Two gearmotors lie side by side in a crawler's hull. This piece holds them, houses their clutches and hangs from the roof. Stations run forward from the motors' face; x is to the left and y up from midway between their axes.

- Motors: axes at x ±11.15; 8 mm pilots; three M2 threads each on a 14 mm circle; 3 N m reaction each.
- Clutches: 18 mm across, the fork's arms round them 18.4, from station 4. A grub screw at 6.7 is reached from above.
- Fork: 1.5 mm thick, rests at 9.6 and slides 2.1 forward. Its web is 28.3 wide from y 3 to -7, narrowing to 7 at -22. Its screw head, at y -17.5, faces the motors.
- Bearing plate at 17: M3 screws at (±18.5, ±10.8), 3 mm dowels at (4, 10.5) and (-17.5, -19).
- Roof at y 14: M4 screw at x 0, station 9.
- Converter plate at y -25: M3 screws at x ±12, station 9.
- Walls 45 apart.
- 150 a year.

Motors and pinions must line up, so pilots, clutch rooms, fork window and dowel holes are milled in one set-up. 6061 bar cuts fast and is stiff enough.

The clutch rooms are 19 mm, 0.5 mm clear of the clutches and 0.3 mm clear of the fork's arms. That leaves 3.3 mm between them and 1.65 mm outside. The block is 44.6 mm wide, so it passes the walls with 0.2 mm a side.

A 3.5 mm floor carries the motors. Their M2 screws are sunk in it, so the clutches can start 0.5 mm above. Against 3 N m each screw holds 3 / 0.007 / 3 = 143 N.

The fork's window is cut 0.2 mm larger than its web and starts at station 9.6, so it guides the fork and its floor stops it. A 6 mm hole lets the fork's screw head through, and a hole from the top reaches each grub screw.

CAD program (FreeCAD, mm):

```python
"""Motor mount. z = 0 is the motors' face, +z forward, y up from their axes. The fork's window guides it, and its floor is the fork's stop."""

import math
import FreeCAD as App
import Part
from FreeCAD import Vector

SIDES = (1, -1)  # left, right
# These three are named for the crawler's axes, not for this piece's
DOWN = Vector(0, 0, -1)  # here toward the motors
FORE = Vector(0, -1, 0)  # here down
AFT = Vector(0, 1, 0)  # here up
PITCH = {2: 0.4, 2.5: 0.45, 3: 0.5, 4: 0.7, 5: 0.8, 6: 1.0}  # ISO 261 coarse
CLEAR = {2: 2.4, 2.5: 2.9, 3: 3.4, 4: 4.5, 5: 5.5, 6: 6.6}  # ISO 273 medium
DOWEL_D = 3
DOWEL_DRILL = 2.8
DOWEL_IN = 4
WHEEL_D = 86
AXLE_Z = WHEEL_D / 2
LOW_ROOF = 57
MOTOR_X = 11.15
MOTOR_FACE = -33
MOTOR_PCD = 14
MOTOR_PILOT = 8
MOUNT_FRONT, MOUNT_HALF, MOUNT_BOTTOM, MOUNT_SCREWS = -50, 22.3, 18, (-59.5, -42)
MOUNT_FLOOR = 3.5
PLATE_SCREWS = [(s * 18.5, z) for s in SIDES for z in (-10.8, 10.8)]
PLATE_DOWELS = [(4, 10.5), (-17.5, -19)]
CLUTCH_ROOM_D = 19
DOG_SCREW = 6.7
DOG_FACE = 11.3
FORK_T = 1.5
FORK_PLAY = 0.2
FORK_TOP = 3
SOLENOID_DROP = 17.5
FORK_AT = DOG_FACE - FORK_PLAY - FORK_T
HANGER_SCREWS = [(s * 12, y) for y in MOUNT_SCREWS for s in SIDES]
THREE_SCREWS = (90, 210, 330)


def polar(radius, degrees):
    return radius * math.cos(math.radians(degrees)), radius * math.sin(math.radians(degrees))


def both_sides(half):
    """The corners of a symmetric outline from those of one half."""
    return half + [(-x, y) for x, y in half[::-1]]


def upright(shape):
    return [e for e in shape.Edges if e.BoundBox.ZLength > 1]


def drilled(mouths, way, *steps, lead=0):
    """Holes along way; each step is (diameter, depth), lead the 90 degree countersink at the mouth."""
    drills = []
    for mouth in mouths:
        start, top = Vector(*mouth), lead
        if lead:
            radius = steps[0][0] / 2
            drills.append(Part.makeCone(radius + lead, radius, lead, start, way))
        for diameter, depth in steps:
            drills.append(Part.makeCylinder(diameter / 2, depth - top, start + way * top, way))
            top = depth
    return drills


def tapped(mouths, way, size, engaged):
    """Blind threads: tap and drill each run a little over 1.5 pitches further."""
    run = round(1.5 * PITCH[size] + 0.06, 1)
    return drilled(mouths, way, (size, engaged + run), (size - PITCH[size], engaged + 2 * run))


def reamed(mouths, way, diameter, engaged=DOWEL_IN):
    """Blind holes for dowels: the drill runs a little further than the reamer."""
    return drilled(mouths, way, (diameter, engaged), (DOWEL_DRILL, engaged + 0.6))


CROSS_SINK = {2: 4.4, 3: 6.3, 4: 9.4}
SINK_LAND = 0.4  # in thin sheet the hole is wider, and so much of it is left


def sunk_hole(size, depth):
    return max(CLEAR[size], round(CROSS_SINK[size] - 2 * (depth - SINK_LAND), 1))


def countersunk(mouths, way, size, depth):
    hole = sunk_hole(size, depth)
    return drilled(mouths, way, (hole, depth), lead=(CROSS_SINK[size] - hole) / 2)


def fork_web(z, height, play=0):
    """The fork's web, from between the two clutches down past its screw; play widens it into the window."""
    wide, low = MOTOR_X + 3 + play, -SOLENOID_DROP - 4.5 - play
    corners = both_sides([(3.5 + play, low), (wide, -7 - play), (wide, FORK_TOP + play)])
    points = [Vector(x, y, z) for x, y in corners]
    web = Part.Face(Part.makePolygon(points + points[:1])).extrude(Vector(0, 0, height))
    return web.makeFillet(3, [e for e in upright(web) if e.CenterOfMass.y < low + 0.01])


length, axes = MOTOR_FACE - MOUNT_FRONT, [(s * MOTOR_X, 0) for s in SIDES]
floor, top, bottom = MOUNT_FLOOR, LOW_ROOF - AXLE_Z, MOUNT_BOTTOM - AXLE_Z
mount = Part.makeBox(2 * MOUNT_HALF, top - bottom, length, Vector(-MOUNT_HALF, bottom, 0))
mount = mount.makeFillet(1, upright(mount))
mount = mount.cut(drilled([(*c, length) for c in axes], DOWN, (CLUTCH_ROOM_D, length - floor), (MOTOR_PILOT, length)))
mount = mount.cut(fork_web(FORK_AT, length - FORK_AT, FORK_PLAY))
mount = mount.cut(drilled([(0, -SOLENOID_DROP, FORK_AT)], DOWN, (6, FORK_AT)))
motor_screws = [(x + polar(MOTOR_PCD / 2, a)[0], polar(MOTOR_PCD / 2, a)[1], floor) for x, _ in axes for a in THREE_SCREWS]
mount = mount.cut(countersunk(motor_screws, DOWN, 2, floor))
mount = mount.cut(tapped([(*c, length) for c in PLATE_SCREWS], DOWN, 3, 6))
mount = mount.cut(reamed([(*c, length) for c in PLATE_DOWELS], DOWN, DOWEL_D))
mount = mount.cut(tapped([(0, top, MOTOR_FACE - MOUNT_SCREWS[1])], FORE, 4, 6.5))
mount = mount.cut(drilled([(x, top, DOG_SCREW) for x, _ in axes], FORE, (CLEAR[3], 6)))
mount = mount.cut(tapped([(x, bottom, MOTOR_FACE - y) for x, y in HANGER_SCREWS[2:]], AFT, 3, 5))

result = mount
Part.show(result)
```
